We need the left side wall for the hull of a small underwater crawler. The hull is a fairing that fills with water, so pressure is the same on both sides.

Zero is the floor's underside, the front wall's inner face and the robot's middle plane. The inner face runs through these lines:
- heights 0 and 117: 366 out, from 0 to 820 along the robot
- height 129: 303 out, from 84 to 769
- height about 200: 242 out, from 159 to 738

Floor, front wall, rear wall and deck are welded to its edges. Two stands for a water pipe are welded to its ledge, 74 and 366 from the front. The water's thrust on the pipe, 200 N along the robot, is the largest load. Nothing passes through the wall. The robot is over its mass target, so every 100 g counts. Yearly need: 40.

A thrust of 200 N on a ledge is a small load, and there is no pressure to bear. What sets the thickness is welding and handling, so the wall is 1.5 mm 5052-H32. With about 0.2 m² of surface it weighs 0.8 kg; 2 mm would add 0.27 kg.

The three faces are one laser-cut blank with two bends, about 79 degrees at the top of the upright wall and 39 at the foot of the slope, both with 3 mm inner radius. The folds run the whole length and keep the thin sheet from drumming. They also leave only the outline to weld.

The ends slope with the front and rear walls, which lean by different amounts, so the blank is not symmetrical. It has no holes, as all lines pass through the end walls. The outer cut edges are broken by 0.3.

The model, in FreeCAD:

```python
"""Hull side left. x points to the robot's rear, y to its right and z up.
The brief's zero lies at x = 124, y = 0, z = 380, so the wall stands at negative y."""

import math
import FreeCAD as App
import Part
from FreeCAD import Vector

X = Vector(1, 0, 0)
EDGE_BREAK = 0.3  # on the open cut edges of the pieces that are too large to tumble


def bend_section(centre, a, b, t):
    """The section of a bend: an arc about centre from a to b, t thick outward."""
    r, mid = (a - centre).Length, ((a + b) * 0.5 - centre).normalize()
    far = [centre + (p - centre) * ((r + t) / r) for p in (a, b)]
    return Part.Face(Part.Wire([
        Part.Arc(a, centre + mid * r, b).toShape(),
        Part.LineSegment(b, far[1]).toShape(),
        Part.Arc(far[1], centre + mid * (r + t), far[0]).toShape(),
        Part.LineSegment(far[0], a).toShape(),
    ]))


def folded(path, t, r, halves, middles=None, broken=False):
    """Flats and bends of a sheet that lies to the left of path [(y, z)], with inner radius r, and a half width and a middle in x at each corner.
    broken: the cut edges of the face away from the path are chamfered."""
    spans = [(m - h, m + h) for h, m in zip(halves, middles or [0] * len(halves))]
    points = [Vector(0, *p) for p in path]
    ways = [(b - a).normalize() for a, b in zip(points, points[1:])]
    lefts = [X.cross(w) for w in ways]
    turns = [0, *[math.atan2(a.cross(b).x, a.dot(b)) for a, b in zip(ways, ways[1:])], 0]
    backs = [(r + t * (turn > 0)) * math.tan(abs(turn) / 2) for turn in turns]
    solids, ends = [], []
    for k, way in enumerate(ways):
        a, b = points[k] + way * backs[k], points[k + 1] - way * backs[k + 1]
        length = (points[k + 1] - points[k]).Length
        wa, wb = [[u + (v - u) * (p - points[k]).Length / length for u, v in zip(spans[k], spans[k + 1])] for p in (a, b)]
        ends.append((a, b, wa, wb))
        corners = [p + X * x for p, x in ((a, wa[0]), (a, wa[1]), (b, wb[1]), (b, wb[0]))]
        flat = Part.Face(Part.makePolygon(corners + [corners[0]])).extrude(lefts[k] * t)
        if broken:
            free = [side for side, cut in enumerate((True, k == 0, True, k == len(ways) - 1)) if cut]
            rim = []
            for side in free:
                middle = (corners[side - 1] + corners[side]) * 0.5 + lefts[k] * t
                rim.append(min(flat.Edges, key=lambda e: (e.CenterOfMass - middle).Length))
            flat = flat.makeChamfer(EDGE_BREAK, rim)
        solids.append(flat)
    for k in range(1, len(ways)):
        inner = t * (turns[k] > 0)
        low, high = max(ends[k - 1][3][0], ends[k][2][0]), min(ends[k - 1][3][1], ends[k][2][1])
        a, b = ends[k - 1][1] + lefts[k - 1] * inner, ends[k][0] + lefts[k] * inner
        section = bend_section(a + lefts[k - 1] * math.copysign(r, turns[k]), a, b, t)
        solids.append(section.translated(X * low).extrude(X * (high - low)))
    return solids


SKIN = 1.5
HULL_Z = 380
LEVELS = (HULL_Z, 497, 509, 580)  # floor, top of the walls, foot of the slopes, deck
HULL_HALF = (366, 366, 303, 242)  # inside, at each level
HULL_FRONT = (124, 124, 208, 283)
HULL_REAR = (944, 944, 893, 862)
HULL_BEND = 3
DECK_LOW = 581.5

path = [(-h, z) for h, z in zip(HULL_HALF, (*LEVELS[:3], DECK_LOW - 1))]
halves = [(b - a) / 2 for a, b in zip(HULL_FRONT, HULL_REAR)]
middles = [(a + b) / 2 for a, b in zip(HULL_FRONT, HULL_REAR)]
solids = folded(path, SKIN, HULL_BEND, halves, middles, broken=True)

result = solids[0].multiFuse(solids[1:]).removeSplitter()
Part.show(result)
```
